In a robot's tool joint, this part holds the ring gear round the gear's cup and seats the output bearing.

- Datum: a shoulder in the joint's housing, z = 0, z toward the tool.
- Housing: 33 mm bore below the shoulder, down to z = -19.3; 41 mm above it, continued by a screwed cap.
- Bearing 20 x 36 x 8 at z = 1.5 to 9.5. The cap presses on its outer ring at 9.5 and must clamp bearing and sleeve together.
- Ring gear: 30 mm, from z = -19 to -15, held by six M2 screws on 25.5 mm from its open side. Their heads, 2 mm high, stand in six 4.3 mm holes in the housing's floor, on the same circle.
- The cup, 20.2 mm across, turns inside, as does a 25 mm disc from z = -1 to 1.5. Both are already on the tool flange when the sleeve goes over them from the gear's end.
- Gear torque 4.8 N m peak; tilt on the bearing 3.3 N m.

Ring gear and bearing must run true to each other, so one turned piece of 6061-T6 has both seats. It also lets cup and ring gear be put together on the bench.

The bearing sits in a 36 mm bore inside a collar of 40.97 mm, which fits the housing. The sleeve ends at z = 9.3, 0.2 mm short of the bearing's face, so the cap touches only the ring and pushes everything onto the shoulder. With 1 kN from each of eight cap bolts, friction there holds 8,000 x 0.12 x 18.5 mm = 18 N m, well over 4.8.

Below the collar the outside is 32.7 mm, free in the housing's bore. The ring gear lies in a 30.03 mm recess on a solid neck 7 mm long, which takes the M2 threads, 4.8 mm deep. The neck's bore is 21.4 mm, 0.6 mm clear of the cup. Above it, 29 mm leaves 2 mm round the turning disc.

CAD program (OpenSCAD, mm):

```openscad
// J6 sleeve. Here z starts at the wrist's centre and runs toward the tool: the housing's shoulder, the brief's z = 0, lies at z = 65.

$fn = 96;
eps = 0.01;

PITCH = 0.4;  // ISO 261, M2
FIT = 0.03;  // off the diameter of a pilot, or of a seat that is bonded
NIP = 0.1;  // left open under a retainer's screws, so that it always clamps the bearing's outer ring
LEAD_IN = 0.4;

GEAR_8_OD = 30;
GEAR_8_WIDTH = 4;
GEAR_8_PCD = 25.5;
GEAR_8_SCREWS = 6;
GEAR_8_SCREW = 2;
ROLLERS_20 = [20, 36, 8];  // bore, outer diameter, width
J6_SEAT = 50;
J6_BEARING_S = 66.5;
J6_SPIGOT = 41;
J6_SLEEVE_D = 33;
J6_SLEEVE_SEAT = 65;
THREAD_DEPTH = 4.8;

J6_BEARING_END = J6_BEARING_S + ROLLERS_20[2];
J6_RING_S = J6_SEAT - GEAR_8_WIDTH;

// (diameter, z) corners; a third number chamfers a corner
J6_SLEEVE = [
    [GEAR_8_OD + FIT, J6_RING_S + 0.3, 0.3],
    [J6_SLEEVE_D - 0.3, J6_RING_S + 0.3, 0.3],
    [J6_SLEEVE_D - 0.3, J6_SLEEVE_SEAT],
    [J6_SPIGOT - FIT, J6_SLEEVE_SEAT, LEAD_IN],
    [J6_SPIGOT - FIT, J6_BEARING_END - 2 * NIP, LEAD_IN],
    [ROLLERS_20[1], J6_BEARING_END - 2 * NIP, LEAD_IN],
    [ROLLERS_20[1], J6_BEARING_S],
    [29, J6_BEARING_S],
    [29, J6_SEAT + 7],
    [21.4, J6_SEAT + 7],
    [21.4, J6_SEAT],
    [GEAR_8_OD + FIT, J6_SEAT]
];

function spot(p) = [p[0] / 2, p[1]];
function toward(a, b) = (b - a) / norm(b - a);

function outline(section) = let (n = len(section)) [
    for (k = [0 : n - 1])
        let (
            p = section[k],
            last = spot(section[(k + n - 1) % n]),
            here = spot(p),
            coming = spot(section[(k + 1) % n])
        )
        each len(p) > 2
            ? [here + p[2] * toward(here, last), here + p[2] * toward(here, coming)]
            : [here]
];

// Revolves a section of (diameter, z) corners about z.
module turn(section) {
    rotate_extrude() polygon(outline(section));
}

// Threads are drawn at their major diameter. Under a blind thread the drill has gone deeper.
module tapped(size, depth, pitch) {
    translate([0, 0, -eps]) {
        cylinder(d = size, h = depth + eps);
        cylinder(d = size - pitch, h = depth + 1.6 * pitch + eps);
    }
}

module bolt_circle(pcd, count) {
    for (k = [0 : count - 1])
        rotate([0, 0, 360 * k / count]) translate([pcd / 2, 0, 0]) children();
}

difference() {
    turn(J6_SLEEVE);
    translate([0, 0, J6_SEAT])
        bolt_circle(GEAR_8_PCD, GEAR_8_SCREWS)
            tapped(GEAR_8_SCREW, THREAD_DEPTH, PITCH);
}
```
